This control surface steers the right side of a tailless survey drone, swinging 20° up and down in a bay of the wing. Its hinge line is swept back 14°, and the bay spans 340 mm measured square to the flight direction. The bay's front wall is upright, 5.2 mm ahead of the hinge line. Outer surfaces continue the wing's, 20 to 22 mm thick at the hinge, to a trailing edge 103 mm behind it at the inner end and 98 mm at the outer. A 3 mm pin enters each end by 24 mm on the hinge line. A control horn with a 14 × 24 mm base sits 108 mm along from the inner end, 10 to 34 mm behind the hinge, its underside 3 mm above the hinge line. A 6 mm carbon tube, 332 mm long, is glued in as stiffener. Air loads reach 0.1 N m about the hinge, and the wing lands on gravel. 100 a year.

Light weight and tolerance of knocks point to moulded bead foam, with the carbon tube for stiffness, since the horn drives it at one place only.

The nose is rounded to 4 mm about the hinge line, which leaves a steady 1.2 mm gap to the bay's wall. Above and below, its faces lean back 24°. At full 20° travel they still stand 4° off the upright wall, so nothing touches.

The elevon is 335 mm wide, with 2.5 mm free at each end. The carbon tube lies in a groove that is open underneath, 22 mm behind the hinge, so the mould needs no core and the upper surface stays whole. The horn has a flat-bottomed pocket in the top.

The pin holes are the only drilled features: 3.05 mm wide and 25 mm deep, on the hinge line from both ends.

CAD program (build123d, mm):

```python
"""Right elevon, in the wing's plane: x to the right and y ahead, both from the aircraft's nose, and z up.
The hinge line starts at the bay's inner end, at (400, -643, 0), and runs outward and aft."""

import functools
import math
from build123d import *

CUT = Mode.SUBTRACT
UP = (0, 0, 1)
DOWN = (0, 0, -1)


def sin(angle):
    return math.sin(math.radians(angle))


def cos(angle):
    return math.cos(math.radians(angle))


def tan(angle):
    return math.tan(math.radians(angle))


def aim(at, way):
    """A place whose z points that way."""
    return Plane(origin=at, z_dir=way).location


def slab(x0, x1, y0, y1, z0, z1, mode=Mode.ADD):
    with Locations(((x0 + x1) / 2, (y0 + y1) / 2, (z0 + z1) / 2)):
        Box(abs(x1 - x0), abs(y1 - y0), abs(z1 - z0), mode=mode)


def shape(points, r=0):
    """A polygon with its corners rounded to r, or to a corner's own third number."""
    with BuildSketch() as sketch:
        Polygon(*[p[:2] for p in points], align=None)
        for p in points:
            if radius := p[2] if len(p) > 2 else r:
                fillet(sketch.vertices().sort_by_distance((*p[:2], 0))[0], radius)
    return sketch.sketch


def oblong(x0, x1, y0, y1, r=0):
    return shape([(x0, y0), (x1, y0), (x1, y1), (x0, y1)], r)


def prism(sketch, z0, z1, mode=Mode.ADD, taper=0):
    extrude(sketch.moved(Pos(0, 0, z0)), amount=abs(z1 - z0), dir=UP if z1 > z0 else DOWN, taper=taper, mode=mode)


def turned(profile, mode=Mode.ADD):
    """Revolves (radius, z) corners about z."""
    revolve(shape(profile).moved(Rot(90, 0, 0)), Axis.Z, mode=mode)


def plain(at, way, d, depth):
    return {"at": at, "along": way, "d": d, "depth": depth}


def drill(holes):
    """Jig-drilled holes, each ending in the drill's point."""
    for hole in holes:
        r, depth = hole.get("ream", hole["d"]) / 2, hole["depth"]
        wide = hole.get("tap", 2 * r) / 2
        rim = hole.get("countersink", 2 * wide) / 2
        mouth = [(rim, -2), *([(rim, 0), (wide, rim - wide)] if rim > wide else []), *([(wide, hole["tap_depth"]), (r, hole["tap_depth"])] if "tap" in hole else [])]
        with BuildPart(mode=Mode.PRIVATE) as tool:
            turned([(0, -2), *mouth, (r, depth), (0, depth + r / tan(59))])
        add(tool.part.moved(aim(hole["at"], hole["along"])), mode=CUT)


CHORD_STEPS = (0, 0.01, 0.04, 0.1, 0.2, 0.32, 0.46, 0.6, 0.74, 0.87, 1)
WING_SHAPE = (0, 0.22, 0.46, 0.72, 0.93, 1, 0.93, 0.75, 0.51, 0.26, 0)
HULL_SHAPE = (0, 0.25, 0.51, 0.77, 0.95, 1, 0.97, 0.88, 0.76, 0.59, 0)
EDGE = 1.7  # half of the trailing edge's land
WING_ROWS = [(250, 218, 716, 27, 24, 0, EDGE, 0), (325, 263, 728, 25, 23, 0, EDGE, 0), (400, 308, 746, 23, 21, 0, EDGE, 0), (740, 513, 826, 15, 15, 0, EDGE, 0), (905, 612, 858, 12, 12, 0, EDGE, 0)]
GLUE = 0.1
ELEVON_FROM, ELEVON_TO, ELEVON_GAP, HINGE_S, HINGE_SWEEP = 400, 740, 2.5, 643, 14
ELEVON_NOSE = 4
ELEVON_BEVEL = 24
HINGE_L = (ELEVON_TO - ELEVON_FROM) / cos(HINGE_SWEEP)
HINGE_PIN_D = 3
HINGE_PIN_IN = 24
ELEVON_SPAR, ELEVON_SPAR_D = [(14, -22, -3.5), (346, -22, -3.5)], 6  # glued into a groove underneath
LINK_U = 108
HORN_BASE, HORN_SEAT = (-7, 7, -34, -10), 3


def hinge(hand=1):
    """In a wing's plane: x along the elevon's hinge, y ahead of it."""
    return Pos(hand * ELEVON_FROM, -HINGE_S, 0) * Rot(0, 0, -hand * HINGE_SWEEP)


def between(rows, x):
    """The row at x, on curves through the given rows that never overshoot them."""
    rates = [[(v - u) / (b[0] - a[0]) for u, v in zip(a, b)] for a, b in zip(rows, rows[1:])]
    slopes = [rates[0], *([2 * p * q / (p + q) if p * q > 0 else 0 for p, q in zip(a, b)] for a, b in zip(rates, rates[1:])), rates[-1]]
    k = max([0] + [i for i in range(len(rows) - 1) if rows[i][0] <= x])
    h = rows[k + 1][0] - rows[k][0]
    t = (x - rows[k][0]) / h
    return [(1 + 2 * t) * (1 - t) ** 2 * a + t * (1 - t) ** 2 * h * p + t * t * (3 - 2 * t) * b + t * t * (t - 1) * h * q for a, b, p, q in zip(rows[k], rows[k + 1], slopes[k], slopes[k + 1])]


def airfoil(row):
    x, front, rear, top, bottom, full, land, z = row
    upper, lower = (Edge.make_spline([Vector(x, -front - t * (rear - front), z + side * (high * (w + full * (h - w)) + land * t * t)) for t, w, h in zip(CHORD_STEPS, WING_SHAPE, HULL_SHAPE)],
                                     parameters=[math.sqrt(t) for t in CHORD_STEPS]) for side, high in ((1, top), (-1, bottom)))
    return Wire([upper, Edge.make_line(upper @ 1, lower @ 1), lower])


def stations(rows, count):
    return [between(rows, rows[0][0] + (rows[-1][0] - rows[0][0]) * k / count) for k in range(count + 1)]


def lofted(rows, count):
    return Solid.make_loft([airfoil(row) for row in stations(rows, count)])


def groove(a, b, d, side):
    """A round seat for a tube from a to b, open underneath if side is 1, and on top if it is -1."""
    along = Vector(b) - Vector(a)
    with BuildPart() as part:
        with BuildSketch(Plane(origin=a, z_dir=along, x_dir=Vector(UP).cross(along))):
            Circle(d / 2 + GLUE / 2)
            with Locations((0, -side * 6)):
                Rectangle(d + GLUE, 12)
        extrude(amount=along.length)
    return part.part


def moulding(blank, *hollows):
    with BuildPart() as part:
        add(blank)
        for hollow in hollows:
            add(hollow, mode=CUT)
    return part.part


@functools.cache
def wing_skin():
    return lofted(WING_ROWS, 9)


def elevon_holes(hand=1):
    ends = ((ELEVON_GAP / cos(HINGE_SWEEP), 1), (HINGE_L - ELEVON_GAP / cos(HINGE_SWEEP), -1))
    return [plain(tuple((hinge(hand) * Pos(hand * u, 0, 0)).position), (way * hand * cos(HINGE_SWEEP), -way * sin(HINGE_SWEEP), 0), HINGE_PIN_D + 0.05, HINGE_PIN_IN + 1) for u, way in ends]


@functools.cache
def elevon_blank():
    point, back = ELEVON_NOSE / cos(ELEVON_BEVEL), 30 * tan(ELEVON_BEVEL)
    with BuildPart() as elevon:
        extrude(hinge() * Pos(-40, 0, 0) * (Plane.YZ * shape([(point, 0, ELEVON_NOSE), (point - back, 30), (-160, 30), (-160, -30), (point - back, -30)])), amount=HINGE_L + 100)
        slab(ELEVON_FROM + ELEVON_GAP, ELEVON_TO - ELEVON_GAP, -900, -600, -40, 40, Mode.INTERSECT)
        add(wing_skin(), mode=Mode.INTERSECT)
        prism(oblong(*HORN_BASE, 4).moved(hinge() * Pos(LINK_U, 0)), HORN_SEAT, 30, CUT)
    return elevon.part


def elevon_groove():
    return groove(*ELEVON_SPAR, ELEVON_SPAR_D, 1).moved(hinge())


@functools.cache
def make_right_elevon():
    with BuildPart() as elevon:
        add(moulding(elevon_blank(), elevon_groove()))
        drill(elevon_holes())
    return elevon.part


result = make_right_elevon()
```
